- Job: at each corner of a portal that carries an overhead rail, bring the post's load into the full depth of the crossbeam, so that the beam's thin web and flange don't buckle or fold over the post.
- Crossbeam: HEA 120, 114 mm deep. Flanges 120 wide and 8 thick, web 5, root radius 12.
- Post below: 80 mm square tube with 4 mm walls, centred under the web. Its outer face is flush with the beam's end. Two opposite post walls cross under the beam, their outer faces 40 mm either side of the post's axis.
- Four pieces at each post: one on each side of the web, over each of those two walls.
- Portals: three to a track, each with two posts 2,340 mm apart and 2.6 m tall. The rail hangs under the middle of the crossbeam.
- Load: 12 kN down each post, plus racking when the wagon is pushed sideways with 1.2 kN.
- Damp cattle barn with ammonia, no upkeep for years.
- 1,440 a year.

The piece has to fill the space between web and flanges, so the beam sets its outline: 97 mm high and 57.5 mm wide, from the web's face to the flange edge. I cut it from 8 mm S235 plate by laser, with no bending, and weld it in. Centred 36 mm from the post's axis, 8 mm covers the whole 4 mm post wall, and the outer piece finishes flush with the beam's end.

A beam that is true to size has 98 mm between its flanges, where a piece of 98 mm would have no play. A rolled HEA 120 may also be 2 mm lower than its 114 mm, and then even 97 mm doesn't go in. So the beams are measured before each batch is cut, and the piece is made 1 mm lower than the smallest gap between their flanges. The model below has 97 mm, for a beam that is true to size. The piece stands on the flange over the post, and the weld bridges the gap at the top.

Where it meets the flange it is 37.5 mm wide. The 12 kN puts 6 kN on each of the two post walls, but bending at the corner adds more. With the feet taken as hinged, racking gives 0.6 kN × 2.6 m = 1.6 kNm. The 24 kN on the middle of the crossbeam, which is 6.1 times as stiff as a post, gives 3 × 24 × 2.34 / (8 × (2 × 6.1 + 3)) = 1.4 kNm. The walls' middles are 76 mm apart, so those 3 kNm put 39 kN on one wall, 45 kN in all. Even if one piece took the whole 45 kN, that is 45,000 / (37.5 × 8) = 150 MPa. S235 yields at 235, so mild steel is enough.

The two inner corners are cut off by 20 mm. That clears the 12 mm root radius and leaves a gap of about 9 mm. The portal is galvanised after welding, and acid and zinc have to drain through those gaps. A cut of 13 mm would clear the radius too, but it leaves only about 4 mm. Narrowed by the welds at both ends, such a gap can clog with zinc or hold air that leaves bare steel. The outline is symmetrical top to bottom, so one piece fits all 24 places.

The model, in CadQuery:

```python
"""Stiffener. X runs along the beam from the middle of the plate's thickness, which lies 36 from the post's axis; Y runs from the middle of the web, Z up from the beam's underside."""

import cadquery as cq

crossbeam_section = (114, 120, 5, 8, 12)  # HEA 120
stiffener_t, stiffener_cut, stiffener_play = 8, 20, 1  # the cut lets acid and zinc drain past the root radius; the play is in height
flange_gap = 98  # in a beam that is true to size; before a batch is cut, enter the smallest gap measured

_, w, web, flange, _ = crossbeam_section
top = flange + flange_gap - stiffener_play

result = (
    cq.Workplane("YZ")
    .polyline([
        (web / 2 + stiffener_cut, flange),
        (w / 2, flange),
        (w / 2, top),
        (web / 2 + stiffener_cut, top),
        (web / 2, top - stiffener_cut),
        (web / 2, flange + stiffener_cut),
    ])
    .close()
    .extrude(stiffener_t / 2, both=True)
)
```
